One cover closes both gearboxes of a toy robot from above. Datum: paper z = 0, centre x = 0, seam y = 0, front −y. Everything repeats at −x.

- Four screw bosses, tops at z 18.55, pilots 1.4: x 17, y −6.3 and 12.9. Dowels 1.6: x 5.4, y 4.
- Bearing walls end at z 8.75, with slots open upward. Axle at y 2.5, z 7: diameter 1.5 in a 1.6 slot at x 7 to 8.7, and 2.4 in a 2.5 slot at x 17 to 18.9. Pin, diameter 1, at y 8.38, z 8.2: x 8.2 to 10, and 17 to 18.9.
- Motor, 6 across: axis x 11.8, z 14.2, from y −7.5 to 4.5. A 3.6 mm worm follows. A 2 mm foam pad on the motor wants 0.65 squeeze. The motor's rear cradle, x 5.8 to 13.2, ends at z 12.7; its rear face leans from y 1.16 at z 8.75 to y 1.09 at the top.
- Contact tags, tops z 17.1: x 1 to 4.8, 7.4 long about y −2.6 and 10.6.

Rough play lifts each axle with 25 N at x 18. Yearly: 200,000.

One ABS moulding holds down axles, pins, motors and contacts, so the gearbox needs only four screws.

The plate is 1.2 mm thick with its underside at z 18.55. That leaves 1.35 mm over the motor, which squeezes the pad by 0.65. Ribs reach down to the bearing walls, and tongues on them enter the axle's slots to within 0.05 mm of the steel. The outer rib, 1.5 mm at its root and 9.8 high, takes the 25 N to the screws before and behind the axle.

The inner axle rib, x 7 to 8.65, runs from y 1.1 to 4.1 at its root. Centred on the axle, it would start at y 0.9 and run 0.09 mm into the motor's rear cradle; from 1.1 it stands 0.11 mm clear.

Saddles clear the motor by 0.1 mm, and a stop, drafted like the ribs, stands 0.08 to 0.11 before its face. A 4.2 mm opening in the stop lets the worm through. Short feet press on the contact tags.

Two cross ribs, 2.6 mm high, stiffen the plate over the contacts and carry their push outward. All ribs are drafted along z, so the mould needs no slides.

The part in CadQuery (millimetres):

```python
"""Gear cover. Closes the four bearing slots of each side, and holds down the motors and the cell contacts."""

import math
import cadquery as cq

SIDES = (1, -1)  # left, right
DRAFT = 1  # degrees, on ribs, bosses and pockets
RIB = 1.2  # inner walls
FIT = 0.1  # between pieces that locate each other
LEAD = 0.3  # lead-in chamfers
CLEAR_D = 1.9
BOSS_D = 3.6
WORM_MODULE, WORM_TEETH, WORM_PITCH_D = 0.3, 30, 3
SPUR_MODULE, PINION_TEETH, GEAR_TEETH = 0.4, 9, 21
TYRE_D = 14
INNER_X, OUTER_X = 10.3, (17, 18.9)  # faces of the bearing walls
SHAFT_PLAY = 0.1
AXLE_D = 1.5
JOURNAL_D = 2.4
PIN_D, PIN_L, PIN_X = 1, 10, 8.5  # ISO 2338; it is fast in the compound gear, and may stand 0.3 to either side
AXLE_Y, AXLE_Z, PIN_Z = 2.5, TYRE_D / 2, 8.2
SPUR_CENTRES = SPUR_MODULE * (PINION_TEETH + GEAR_TEETH) / 2
SPUR_RISE = math.degrees(math.asin((PIN_Z - AXLE_Z) / SPUR_CENTRES))
PIN_Y = AXLE_Y + SPUR_CENTRES * math.cos(math.radians(SPUR_RISE))  # behind the axle, where driving presses the pinion down, away from the worm
MOTOR_D = 6
MOTOR_L = 12
MOTOR_Y = 4.5  # its face; the shaft points to the rear
WORM_X = 11.8
WORM_Z = PIN_Z + (WORM_MODULE * WORM_TEETH + WORM_PITCH_D) / 2  # the pin's play opens these centres by 0.05
FLOOR_Z = 2.5
FLOOR_TOP = FLOOR_Z + RIB
GEARBOX_Y = (MOTOR_Y - MOTOR_L, 13.4)
SPLIT_Z = PIN_Z + (PIN_D + SHAFT_PLAY) / 2  # top of the bearing walls
AXLE_WALL_X, BEARING_W = 8.7, 3.8  # the axle's inner bearing
TALL_RIB = 1.5
CRADLES_Y, SADDLE_Y = (-5.2, 0.6), 3.4  # under the motor, and the cover's saddle over its face
COVER_SCREW_X, COVER_SCREWS_Y = 17, (-6.3, 12.9)  # before and behind the axle, which bears up against the cover
COVER_RIB_H, DOWEL_X, DOWEL_D = 2.6, 5.4, 1.6
FOAM_T = 2
FOAM_SQUEEZE = 0.65
COVER_Z = WORM_Z + MOTOR_D / 2 + FOAM_T - FOAM_SQUEEZE
CELL_D = 11.6
BAYS_Y = (-2.6, 10.6)
BAY_X = 5.8
BOX_X = BAY_X + RIB
BOX_MID = sum(BAYS_Y) / 2
CELL_Z = FLOOR_TOP + 2 * FIT + CELL_D / 2
CEILING_Z = CELL_Z + CELL_D / 2 + 2 * FIT
ROOF_Z = CEILING_Z + RIB
NICHE_X = 6.9
STRIP_T = 0.2
BAR_X = (1, 4.8)
BAR_L = 7.4


def about(middle, size):
    return middle - size / 2, middle + size / 2


def on(side, xs):
    return [side * x for x in xs]


def rib(x, y, z):
    """A block over the ranges x and y, that stands on z[0] and tapers to z[1]."""
    foot = cq.Plane((sum(x) / 2, sum(y) / 2, z[0]), (1, 0, 0), (0, 0, z[1] - z[0]))
    return cq.Workplane(foot).rect(abs(x[1] - x[0]), abs(y[1] - y[0])).extrude(abs(z[1] - z[0]), taper=DRAFT)


def bearings():
    """The four slots of one side: y and z of the shaft, the slot's width, and the range of x that it takes."""
    pin_ends = about(PIN_X + PIN_L / 2, PIN_L + 2 * LEAD)
    return [(AXLE_Y, AXLE_Z, AXLE_D + SHAFT_PLAY, (BOX_X, AXLE_WALL_X)), (AXLE_Y, AXLE_Z, JOURNAL_D + SHAFT_PLAY, OUTER_X),
            (PIN_Y, PIN_Z, PIN_D + SHAFT_PLAY, (pin_ends[0], INNER_X)), (PIN_Y, PIN_Z, PIN_D + SHAFT_PLAY, OUTER_X)]


top, inner = COVER_Z + RIB, NICHE_X + RIB
front, rear = GEARBOX_Y[0] - RIB, COVER_SCREWS_Y[1] + BOSS_D / 2 + FIT
cover = (
    cq.Workplane("XY", origin=(0, (front + rear) / 2, COVER_Z))
    .rect(2 * (OUTER_X[1] + FIT), rear - front)
    .extrude(RIB)
    .edges("|Z")
    .fillet(1)
    .faces(">Z")
    .workplane(origin=(0, 0, top))
    .pushPoints([(s * COVER_SCREW_X, y) for s in SIDES for y in COVER_SCREWS_Y])
    .hole(CLEAR_D)
    .pushPoints([(s * DOWEL_X, BOX_MID) for s in SIDES])
    .hole(DOWEL_D + FIT)
)
for s in SIDES:
    for y in (CRADLES_Y[0], SADDLE_Y):
        cover = cover.union(rib(on(s, (inner, WORM_X + MOTOR_D / 2 - 2 * FIT)), about(y, RIB + FIT), (COVER_Z, WORM_Z + 2)))
    motor_face = cq.Workplane("XZ", origin=(s * WORM_X, MOTOR_Y, WORM_Z))
    cover = cover.cut(motor_face.circle(MOTOR_D / 2 + FIT).extrude(MOTOR_L))
    cover = cover.union(rib(on(s, about(WORM_X, MOTOR_D + 0.5)), (MOTOR_Y + FIT / 2, MOTOR_Y + RIB + FIT), (COVER_Z, WORM_Z + 0.8)))  # the stop at the motor's face
    cover = cover.cut(motor_face.circle((WORM_PITCH_D + 2 * WORM_MODULE + 0.6) / 2).extrude(-2))

    # Three ribs stand on the bearing walls; tongues on the first two reach down into the axle's slots
    ribs_x = [(BOX_X, AXLE_WALL_X - FIT / 2), about(sum(OUTER_X) / 2, TALL_RIB)]
    cover = (
        cover
        .union(rib(on(s, ribs_x[0]), (CRADLES_Y[1] + 0.5, AXLE_Y + BEARING_W / 2 - LEAD), (COVER_Z, SPLIT_Z)))  # its front clears the motor's rear cradle
        .union(rib(on(s, ribs_x[1]), (COVER_SCREWS_Y[0] + BOSS_D / 2 + FIT, COVER_SCREWS_Y[1] - BOSS_D / 2 - FIT), (COVER_Z, SPLIT_Z)))
        .union(rib(on(s, (inner, INNER_X - 2 * LEAD)), about(PIN_Y, BEARING_W - 2 * LEAD), (COVER_Z, SPLIT_Z)))
    )
    for x, (y, z, d, _) in zip(ribs_x, bearings()):
        cover = cover.union(rib(on(s, (x[0] + 2 * FIT, x[1] - 2 * FIT)), about(y, d - 2 * FIT), (SPLIT_Z, z + d / 2)))

    for y in BAYS_Y:  # a foot on each contact
        cover = cover.union(rib(on(s, (BAR_X[1] - RIB, BAR_X[1])), about(y, BAR_L), (COVER_Z, ROOF_Z + STRIP_T)))
for y in BAYS_Y:  # the cross ribs carry the contacts' push to the screws
    cover = cover.union(rib(about(0, 2 * (OUTER_X[1] - LEAD)), about(y - LEAD, RIB), (top, top + COVER_RIB_H)))

result = cover
```
